Four of these hold a deck over the tail of a robot car, 12,000 a year. The deck's underside must lie 45 mm above the floor plate's top.

Both plates are acrylic. The floor plate is 5 mm thick with a 3.6 mm hole, and an M3 x 10 screw comes up through it. The deck is 3 mm thick with a 3.3 mm hole, and an M3 x 8 screw comes down. Neither screw has a washer. They are set to 0.08 N m over the running torque of their locking patch, and owners undo them often with a screwdriver and a small spanner. Keep the lasting pressure on the acrylic below 15 MPa.

The four together carry 5 N. Battery leads run close by, so stay within 7 mm across.

Threads that owners open often, and a spanner to hold against, call for hexagon bar. I saw it from free-cutting brass, 5 mm across flats, then face, drill and tap it.

The acrylic sets the end faces. 0.08 N m pulls an M3 screw with about 0.08 / (0.2 x 0.003) = 133 N. Only the corners are chamfered, so the end is flat out to a 5 mm circle. Round the 3.6 mm hole that leaves 9.5 mm², which gives 14 MPa. A wider chamfer would go over the limit.

Each screw enters by 5 mm: 10 less 5 below, 8 less 3 above. The thread is 6.5 mm deep and its drilled hole 8.5, so no screw bottoms before it clamps. The middle stays solid, which saves drilling through 45 mm. The load of 5 N on four posts is negligible.

The model, in FreeCAD:

```python
"""Rear standoff."""

import math

import FreeCAD as App
import Part
from FreeCAD import Vector

M3 = 3
M3_TAP_DRILL = 2.5
REAR_POST = 45
POST_AF, POST_THREAD, POST_DRILL = 5, 6.5, 8.5


def tan(degrees):
    return math.tan(math.radians(degrees))


def half_section(*points):
    """The (radius, z) section of a round piece."""
    corners = [Vector(0, r, z) for r, z in points]
    return Part.Face(Part.makePolygon(corners + corners[:1]))


def turned(section):
    return section.revolve(Vector(0, 0, 0), Vector(0, 0, 1), 360)


length = REAR_POST

corner, flat = POST_AF / math.sqrt(3) + 0.1, POST_AF / 2
hex_radius = POST_AF / math.sqrt(3)
hexagon = [
    Vector(hex_radius * math.cos(math.radians(60 * i)), hex_radius * math.sin(math.radians(60 * i)), 0)
    for i in range(6)
]
post = Part.Face(Part.makePolygon(hexagon + hexagon[:1])).extrude(Vector(0, 0, length))
rise = (corner - flat) * tan(30)
# The seam of the turned piece lies over a flat, so the corner chamfers stay whole
post = post.common(turned(half_section((0, 0), (flat, 0), (corner, rise), (corner, length - rise), (flat, length), (0, length))))

point = POST_DRILL + M3_TAP_DRILL / 2 / tan(59)
hole = [(0, 0), (M3 / 2, 0), (M3 / 2, POST_THREAD), (M3_TAP_DRILL / 2, POST_THREAD), (M3_TAP_DRILL / 2, POST_DRILL), (0, point)]
post = post.cut(turned(half_section(*hole)))
post = post.cut(turned(half_section(*[(r, length - z) for r, z in hole])))

result = post
Part.show(result)
```
